This part holds the lower end of the fixed 40 mm pin on which a pillar jib crane's arm turns, 250 mm from the axis of a round column 241.3 mm across. The pin pushes it sideways with up to 17.4 kN, in directions that follow the arm's 270° swing, and 6.4 kN comes down through a thrust washer 60 mm across and 6 mm thick, whose top lies 773 mm below the upper bracket and which must stay put while the arm is swung in sideways above it. Underneath, a rib reaches 72 mm out from the column and a keeper stands 24.5 to 42.5 mm from the pin's axis, toward the column; optional slewing stops need four M12 threads, 75 mm from that axis toward the column and 30 mm to each side, and 112 mm and 66 mm; 300 a year, indoors.

A flat plate does this job: S355, 15.88 mm thick, laser-cut in a pear shape that widens from a 60 mm radius round the pin to the column. Its two horns embrace the front of the tube and end 42 mm before the column's axis, so the plate can be pushed on from the front and still has a long curved seam.

The downward load bends it most where the rib ends, 57 mm from the pin: 6.4 kN x 57 mm / 6.7 cm³ = 54 MPa.

A seat 60.5 mm across and 4 mm deep keeps the washer from sliding off and leaves it 2 mm proud for the arm to run on. Under the seat 11.9 mm of bore remains, which the pin presses with 17.4 kN / (40 x 11.9 mm) = 37 MPa. Welding moves the plate, so the pin's hole is cut undersize and bored in line with the upper bracket afterwards. The seat's floor is also cut then, measured from that bracket. The four M12 threads go right through.

The model, in FreeCAD:

```python
"""Lower bracket."""

import math
import FreeCAD as App
import Part
from FreeCAD import Vector

PIVOT_OFFSET = 250
COLUMN_D = 241.3
COLUMN_R = COLUMN_D / 2
BRACKET_T = 15.88
CAP_R = 132
NOSE_R = 60
BRACKET_FLARE = math.asin((CAP_R - NOSE_R) / PIVOT_OFFSET)
HORN_END = 42  # the lower bracket ends so far before the column's axis
SLEW_STOP_THREAD = 12  # in the lower bracket, between post and column: the seat of the optional buffered slewing stop
SLEW_STOP_HOLES = [(x - PIVOT_OFFSET, side * y) for x, y in ((75, 30), (112, 66)) for side in (-1, 1)]
PIVOT_D = 40
THRUST_D = 60
THRUST_SEAT_D = THRUST_D + 0.5  # in the lower bracket: holds the washer while the arm is swung in
THRUST_SEAT_DEPTH = 4  # its floor is cut after welding, measured from the upper bracket


def bracket_outline():
    """Pear shape: an arc round the column, an arc round the pivot, and their tangents."""
    back, side = math.sin(BRACKET_FLARE), math.cos(BRACKET_FLARE)
    cap = [Vector(-CAP_R * back, s * CAP_R * side, 0) for s in (-1, 1)]
    nose = [Vector(-PIVOT_OFFSET - NOSE_R * back, s * NOSE_R * side, 0) for s in (-1, 1)]
    outline = Part.Wire([
        Part.Arc(cap[0], Vector(CAP_R, 0, 0), cap[1]).toShape(),
        Part.LineSegment(cap[1], nose[1]).toShape(),
        Part.Arc(nose[1], Vector(-PIVOT_OFFSET - NOSE_R, 0, 0), nose[0]).toShape(),
        Part.LineSegment(nose[0], cap[0]).toShape(),
    ])
    return Part.Face(outline)


def hole(x, y, radius):
    return Part.makeCylinder(radius, 3 * BRACKET_T, Vector(x, y, -BRACKET_T))


bracket = bracket_outline().extrude(Vector(0, 0, BRACKET_T))
bracket = bracket.cut(Part.makeBox(2 * CAP_R, 4 * CAP_R, 3 * BRACKET_T, Vector(-HORN_END, -2 * CAP_R, -BRACKET_T)))
bracket = bracket.cut(hole(0, 0, COLUMN_R))
bracket = bracket.cut(hole(-PIVOT_OFFSET, 0, PIVOT_D / 2))
bracket = bracket.cut(
    Part.makeCylinder(THRUST_SEAT_D / 2, 2 * THRUST_SEAT_DEPTH, Vector(-PIVOT_OFFSET, 0, BRACKET_T - THRUST_SEAT_DEPTH))
)
for x, y in SLEW_STOP_HOLES:
    bracket = bracket.cut(hole(x, y, SLEW_STOP_THREAD / 2))

result = bracket
Part.show(result)
```
